This wall closes the rear of a motor cover next to a tilting table, and all cables pass through it. Measure x outward from the tilt axis, y back from the housing's front edge and z up from the machine table.

It runs from a flange face at x = 143 to the cover's end at x = 340, round a floor whose edges lie at y = 158, x = 211 and y = 298. The floor's underside is at z = 33. The lid plane is at z = 307, but between x = 143 and 209 the roof's top is at 297. From there the roof turns up to the lid plane in an upright between x = 209 and 211, which reaches back to y = 162 from z = 299 up.

The cradle starts at y = 174. From y = 200 on, tilted work sweeps out to x = 188, and nothing may stand in its way.

The wall carries five sockets and a conduit fitting with 25 mm threads and 30 mm hexagons, two 16 mm glands, an earth terminal, and inside a 0.52 kg valve unit with two 5.5 mm holes 84 mm apart. It must keep coolant out. We build 300 yearly.

The wall has to step round the swinging work and still offer room for eight cable and hose entries. I bend it twice from one 2 mm sheet of DC01, which saves two upright welds. Both bends have the same 2 mm inside radius.

The middle panel's outer face is at x = 209, so the work passes it with 209 − 188 = 21 mm to spare. All entries go in the rear panel, where plugs point back past the work, not into it. Their holes are 0.4 mm over the thread. Sockets in a column are at least 40 mm apart: a 30 mm hexagon is 34.6 mm over its corners, which leaves 5.4 mm between neighbours.

The valve unit hangs inside the middle panel. Three 5 mm holes there take pressed-in studs, two for the valves and one for earth. They end flush, so nothing sticks out toward the table.

Near the flange the top edge drops by 10 mm to meet the lower roof. The bend drops by only 8 mm, to z = 299, where the roof's upright takes the sheet's place as far back as y = 162. Cut down to 297 like the rest, the bend would leave a hole 4 mm long and 2 mm high under that upright and let coolant in. Beside the upright, the bend's rounding leaves a slit of up to 0.54 mm at the roof's end, which the weld between roof and wall closes. Paint follows welding.

The model, in build123d:

```python
"""Cover back. Outward from the tilt axis is -X here, so the flange face at x = 143 lies at X = -143."""

from build123d import *

CENTRE = 200
TABLE_Y = 290
CLEAR = {5: 5.5, 6: 6.6, 8: 9, 10: 11}
LEFT = -135
BACK = -86
WORM_OFFSET = 84
CASE_FACE = -LEFT
MODULE = 1.25
GEAR_TEETH = 70
PINION_TEETH = 28
MOTOR_OFFSET = MODULE * (GEAR_TEETH + PINION_TEETH) / 2
SHEET = 2
BEND_R = 2
FLANGE_T = 8
COVER_X, COVER_Y, COVER_Z, STEP_X, STEP_Z = (-340, LEFT - FLANGE_T), (12, 300), (33, 307), -209, 297
NOTCH_Y = 160  # behind this the cover keeps left of its step, clear of the tilted table and its work
HOOD_L = 151
GLAND_D = 16
SOCKET_D = 25
WALL_GLANDS, WALL_CONDUIT = [(-292, 238), (-318, 195)], (-280, 276)
WALL_SOCKETS = [(-262, 60), (-262, 140), (-262, 100), (-312, 60), (-312, 140)]  # tilt and rotary power, valves, tilt and rotary encoder
VALVE_AT = (228, 218)
VALVE_SCREWS = (-42, 42)
EARTH_AT = (200, 60)
WORMS = [Plane((0, -BACK, CENTRE - WORM_OFFSET), (0, 0, 1), (-1, 0, 0)).location, Pos(-WORM_OFFSET, TABLE_Y, CENTRE) * Rot(X=-90)]
CASES = [WORMS[0] * Pos(Z=CASE_FACE), WORMS[1] * Pos(Z=CASE_FACE) * Rot(Z=180)]
GLANDS = [Pos(x, COVER_Y[1], z) * Rot(X=-90) for x, z in WALL_GLANDS]
CONDUITS = [Pos(WALL_CONDUIT[0], COVER_Y[1], WALL_CONDUIT[1]) * Rot(X=-90), CASES[1] * Pos(MOTOR_OFFSET, 0, HOOD_L)]
SOCKETS = [Pos(x, COVER_Y[1], z) * Rot(X=-90) for x, z in WALL_SOCKETS]
VALVE, EARTH = [Plane((STEP_X - SHEET, *spot), (0, 1, 0), (-1, 0, 0)).location for spot in (VALVE_AT, EARTH_AT)]
WALL_STUDS = [VALVE * Pos(x, 0) for x in VALVE_SCREWS] + [EARTH]
UP, DOWN = [(Align.CENTER, Align.CENTER, end) for end in (Align.MIN, Align.MAX)]


def panel(us, vs, radius=0, rim=0, holes=(), hole_d=CLEAR[6]):
    """A rectangle between two pairs of limits; with a rim, a frame."""
    w, h = us[1] - us[0], vs[1] - vs[0]
    with BuildSketch() as flat:
        with Locations((sum(us) / 2, sum(vs) / 2)):
            RectangleRounded(w, h, radius) if radius else Rectangle(w, h)
            if rim:
                RectangleRounded(w - 2 * rim, h - 2 * rim, 5, mode=Mode.SUBTRACT)
        if holes:
            with Locations(*holes):
                Circle(hole_d / 2, mode=Mode.SUBTRACT)
    return flat.face()


def drill(places, d, depth):
    with Locations(*places):
        Cylinder(d / 2, depth, align=DOWN, mode=Mode.SUBTRACT)


def bent(*corners):
    """Section of a bent sheet from the corners of its middle line."""
    with BuildSketch() as strip:
        with BuildLine():
            FilletPolyline(*corners, radius=BEND_R + SHEET / 2)
        trace(line_width=SHEET)
    return strip.face()


far, near, x = COVER_Y[1] - SHEET / 2, NOTCH_Y - SHEET / 2, STEP_X - SHEET / 2
with BuildPart() as back:
    extrude(Pos(Z=COVER_Z[0]) * bent((COVER_X[0], far), (x, far), (x, near), (COVER_X[1], near)), COVER_Z[1] - COVER_Z[0], dir=(0, 0, 1))
    for start, z in ((STEP_X + BEND_R, STEP_Z), (COVER_X[0], STEP_Z + BEND_R)):  # the bend stands higher, up to the roof's upright
        extrude(Pos(Z=z) * panel((start, COVER_X[1]), (0, NOTCH_Y + BEND_R)), COVER_Z[1] - z, mode=Mode.SUBTRACT)
    drill(GLANDS, GLAND_D + 0.4, SHEET)
    drill(SOCKETS + CONDUITS[:1], SOCKET_D + 0.4, SHEET)
    drill(WALL_STUDS, 5, SHEET)

result = back.part
```
